On the left leg of a powered knee brace, this part joins a shin shell to the driven link, and lets the shin tilt sideways. Datum: the middle of the hinge pin; x outward, y rearward, z up.

- Pin: 6 mm, along y.
- Link: comes from above, 12 mm thick in x, with a square end at z = −6. Over its bushes' flanges it is 30 mm long in y.
- Tilt: 15 degrees each way, and stopped there by these two parts alone.
- Shell: a flat seat facing forward at y = −54, with M4 nuts at x = −28.5 and −16, z = ±10. Behind the seat the shell reaches out to x = −7.3, and its corner there is chamfered by 4.2 mm. Inboard the seat ends at x = −38.3, against a ledge that stands forward to y = −60.
- Load: 137 N forward or backward, 69 mm inboard of the pin and 69 mm below it.
- Worn on the body, so light, and safe against sweat.
- 50 a year.

The load bends this part in two planes at once, by up to 137 × 0.069 = 9.5 N m in each. I mill it from one block of 7075, since a joint between fork and plate would sit right in that path.

A plate 45 × 37 × 5 mm lies on the front of the shell's seat. From its outer end a beam 14 mm wide runs back beside the shell to two ears, each 7 mm thick and 30.2 mm apart, so the link has 0.2 mm of play. A 4.2 mm radius eases the corner between plate and beam.

The floor between the ears is the tilt stop. At 15 degrees the link's corner is 6 × (cos 15° + sin 15°) = 7.35 mm below the pin, and there the floor lies.

A pocket 8 mm wide and 7 deep lightens the beam from below. The channel that remains, with 3 mm sides, sees about 80 MPa, far under yield.

Salt pits bare 7075, most of all beside the stainless pin, so I have the part anodised 10 to 15 µm thick and sealed. About half of that grows outward, and takes at most 0.015 mm of the link's play. The pin's bore is masked to keep its fit. It stays bare, so waterproof grease goes in with the pin each time, and keeps the sweat out.

CAD program (build123d, mm):

```python
"""Hinge plate left."""

from math import cos, radians, sin
from build123d import *

HINGE_TILT = 15
CLEARANCE = {2.5: 2.9, 3: 3.4, 4: 4.5, 5: 5.5}  # ISO 273, medium
LINK_NECK_WIDTH = 28
LINK_NECK_THICK = 12
BUSH_BORE = 6
BUSH_FLANGE = 1
KNUCKLE_R = LINK_NECK_THICK / 2
FORK_FLOOR = -KNUCKLE_R * (cos(radians(HINGE_TILT)) + sin(radians(HINGE_TILT)))  # the link's corners stop on it
FORK_GAP = LINK_NECK_WIDTH + 2 * BUSH_FLANGE + 0.2
FORK_WIDTH, EAR_THICK, EAR_TOP = 14, 7, 7
FORK_BACK = FORK_GAP / 2 + EAR_THICK
HINGE_PLATE_WIDTH, HINGE_PLATE_HEIGHT, HINGE_PLATE_THICK, HINGE_PLATE_Y, FORK_BLEND = 45, 37, 5, -54, 4.2
BEAM_POCKET, BEAM_POCKET_Y, BEAM_POCKET_DEPTH = (8, 62), -18, 7  # lightens the fork's beam from below
SHELL_SCREWS = [(x, z) for x in (-28.5, -16) for z in (-10, 10)]


def hinge_plan(z):
    """The front plate, with the fork's beam running back from its outer end."""
    with BuildSketch(Plane.XY.offset(z)) as plan:
        with Locations((FORK_WIDTH / 2, HINGE_PLATE_Y - HINGE_PLATE_THICK)):
            Rectangle(HINGE_PLATE_WIDTH, HINGE_PLATE_THICK, align=(Align.MAX, Align.MIN))
            Rectangle(FORK_WIDTH, FORK_BACK - HINGE_PLATE_Y + HINGE_PLATE_THICK, align=(Align.MAX, Align.MIN))
        fillet(plan.vertices().sort_by_distance((-FORK_WIDTH / 2, HINGE_PLATE_Y))[0], FORK_BLEND)
        fillet(plan.vertices().group_by(Axis.Y)[0], 1.5)
    return plan.sketch


def beam_pocket():
    with BuildSketch(Plane.XY.offset(-HINGE_PLATE_HEIGHT / 2)) as pocket:
        with Locations((0, BEAM_POCKET_Y)):
            RectangleRounded(*BEAM_POCKET, 3.5)
    return pocket.sketch


FORK_STEPS = [(HINGE_PLATE_Y, -FORK_BACK, FORK_FLOOR), (-FORK_BACK, FORK_BACK + 1, EAR_TOP), (-FORK_GAP / 2, FORK_GAP / 2, FORK_FLOOR)]  # from y, to y, floor

with BuildPart() as plate:
    extrude(hinge_plan(0), HINGE_PLATE_HEIGHT / 2, both=True)
    with BuildSketch(Plane.YZ):
        for front, back, floor in FORK_STEPS:
            with Locations((front, floor)):
                Rectangle(back - front, HINGE_PLATE_HEIGHT, align=Align.MIN)
    extrude(amount=HINGE_PLATE_WIDTH, both=True, mode=Mode.SUBTRACT)
    extrude(beam_pocket(), BEAM_POCKET_DEPTH, mode=Mode.SUBTRACT)
    with BuildSketch(Plane.XZ):
        Circle(BUSH_BORE / 2)  # masked when the plate is anodised, to keep the pin's fit
    extrude(amount=FORK_BACK, both=True, mode=Mode.SUBTRACT)
    with BuildSketch(Plane.XZ.offset(-HINGE_PLATE_Y)):
        with Locations(*SHELL_SCREWS):
            Circle(CLEARANCE[4] / 2)
    extrude(amount=HINGE_PLATE_THICK, mode=Mode.SUBTRACT)

result = plate.part
```
